A cover is needed over the resolver at the back of a servo motor. It comes off whenever the resolver is serviced. Stations are in mm behind its joint face.

- End bell: recess 179 across and 7 deep, four M6 threads 13.5 deep on a 215 circle at 45 degrees, and a 5 mm dowel that stands 8 proud on a 200 circle at -56.5 degrees. The cover centres nothing.
- Inside: the resolver's screw head reaches 19.4, and loose wires lie round it.
- A screw plug M12 x 1.5, with a sealing ring and a 17 mm head, goes into one side for leak tests.
- The motor's bay is 215 wide.
- IP65, hosed down, up to 110 °C.
- 400 a year.

The joint must seal each time it is closed again, so the cover has a spigot with a groove for a standard 175 x 2 O-ring, squeezed by 20% in the recess. The ring is FKM, because NBR is good for only about 100 °C. The spigot is 178.9 mm across. Its 0.1 mm of play makes it easy to fit, and it has nothing to centre.

The cover is A356, sand-cast with its outer face down, then turned at the spigot and drilled. It is 187.5 mm square and reaches 41 mm behind the joint, with a 6 mm back wall. That leaves 15.6 mm between the resolver's screw and the wall for the wires.

The round room leaves solid corners, and the four M6 screws run through them, outside the seal. Their heads sink 7 mm. The test plug sits 17 mm behind the joint, on a milled flat of 19 mm, where the side wall gives about 9 mm of thread.

CAD program (CadQuery, mm):

```python
"""Rear cover. z = 0 is the joint face, and z runs to the rear. HOUSING_END, BELL_END and PLUG_AT count from the motor's flange face."""

import math
import cadquery as cq

DRAFT = 1  # degrees, on the castings
STOCK = 2.5  # left on cast faces that are machined
CAST_R = 3  # inside corners of castings
LEAD_IN = 0.8
MOUNT_PCD = 215
TIE_PCD, TIE_ANGLE = 200, 56.5  # the dowel's circle, and its angle below the x axis
DOWEL_DEPTH = 8
DOWEL_FREE = 5.2
HOUSING_END = 445
SPIGOT_D = 179
SPIGOT_L = 6.5
SPIGOT_PLAY, COVER_PLAY = 0.05, 0.1  # the end bells centre the rotor; the cover centres nothing
ORING_AT = 3
ORING_GROOVE = 2.65
ORING_DEPTH = 1.6
BELL_L = 70
COVER_L = 41
CORNER_R = 8
BELL_END = HOUSING_END + BELL_L
COVER, COVER_WALL, COVER_EDGE, COVER_BORE = 187.5, 6, 5, 166
COVER_FLOOR = COVER_L - COVER_WALL  # the casting parts here
COVER_SINK_D = 11
COVER_SINK = 7
PLUG_AT = 532
PLUG_SEAT = 91.5
PLUG_SEAT_D = 19
CLEAR = {3: 3.4, 4: 4.5, 5: 5.5, 6: 6.6, 8: 9, 10: 11}


def polar(r, angle):
    return r * math.cos(math.radians(angle)), r * math.sin(math.radians(angle))


def circle_of(pcd, count, start):
    return [polar(pcd / 2, start + k * 360 / count) for k in range(count)]


MOUNT_HOLES = circle_of(MOUNT_PCD, 4, 45)
COVER_DOWEL_AT = polar(TIE_PCD / 2, -TIE_ANGLE)


def revolved(corners):
    return cq.Workplane("XZ").polyline(corners).close().revolve(360, (0, 0, 0), (0, 1, 0))


def drilled(d, depth):
    """A blind drilled hole, from z = 0 down."""
    return revolved([(0, 1), (d / 2, 1), (d / 2, -depth), (0, -depth - 0.18 * d)])


def spigot(face, way, play=SPIGOT_PLAY):
    """From the tip of a spigot to the joint face that it stands on, with its O-ring groove."""
    r, tip = (SPIGOT_D - play) / 2, face + way * SPIGOT_L
    near, far = (face + way * (ORING_AT + s * ORING_GROOVE / 2) for s in (-1, 1))
    floor = SPIGOT_D / 2 - ORING_DEPTH
    return [(r - LEAD_IN, tip), (r, tip - way * LEAD_IN), (r, far), (floor, far), (floor, near), (r, near), (r, face)]


BEYOND = 140  # a radius outside every corner
COVER_MOUTH = [(COVER_BORE / 2 + 2, -SPIGOT_L), (COVER_BORE / 2 - 2, 4 - SPIGOT_L)]


def cover_casting():
    tip = -SPIGOT_L - STOCK
    outline = cq.Sketch().rect(COVER, COVER).vertices().fillet(CORNER_R).reset()
    parting = cq.Workplane("XY", origin=(0, 0, COVER_FLOOR)).placeSketch(outline)
    rear = parting.extrude(COVER_WALL, taper=DRAFT)
    front = parting.extrude(COVER_FLOOR - tip, taper=DRAFT).mirror("XY", (0, 0, COVER_FLOOR))
    bore = (
        revolved([(0, tip), (COVER_BORE / 2, tip), (COVER_BORE / 2 - 1.2, COVER_FLOOR), (0, COVER_FLOOR)])
        .faces(">Z")
        .edges()
        .fillet(2 * CAST_R)
    )
    return rear.union(front).faces(">Z").edges().fillet(COVER_EDGE).cut(bore)


machined = revolved(
    [
        *COVER_MOUTH,
        (0, COVER_MOUTH[1][1]),
        (0, COVER_L + 1),
        (BEYOND, COVER_L + 1),
        (BEYOND, 0),
        *spigot(0, -1, COVER_PLAY)[::-1],
    ]
)
dowel_hole = drilled(DOWEL_FREE, DOWEL_DEPTH + 2).rotate((0, 0, 0), (1, 0, 0), 180).translate((*COVER_DOWEL_AT, 0))
plug_plane = cq.Workplane("YZ", origin=(-PLUG_SEAT, 0, PLUG_AT - BELL_END))

cover = (
    cover_casting()
    .intersect(machined)
    .copyWorkplane(cq.Workplane("XY", origin=(0, 0, COVER_L)))
    .pushPoints(MOUNT_HOLES)
    .cboreHole(CLEAR[6], COVER_SINK_D, COVER_SINK, COVER_L)
    .cut(dowel_hole)
    .cut(plug_plane.circle(PLUG_SEAT_D / 2).extrude(-3))
    .cut(plug_plane.circle(6).extrude(14))
)

result = cover
```
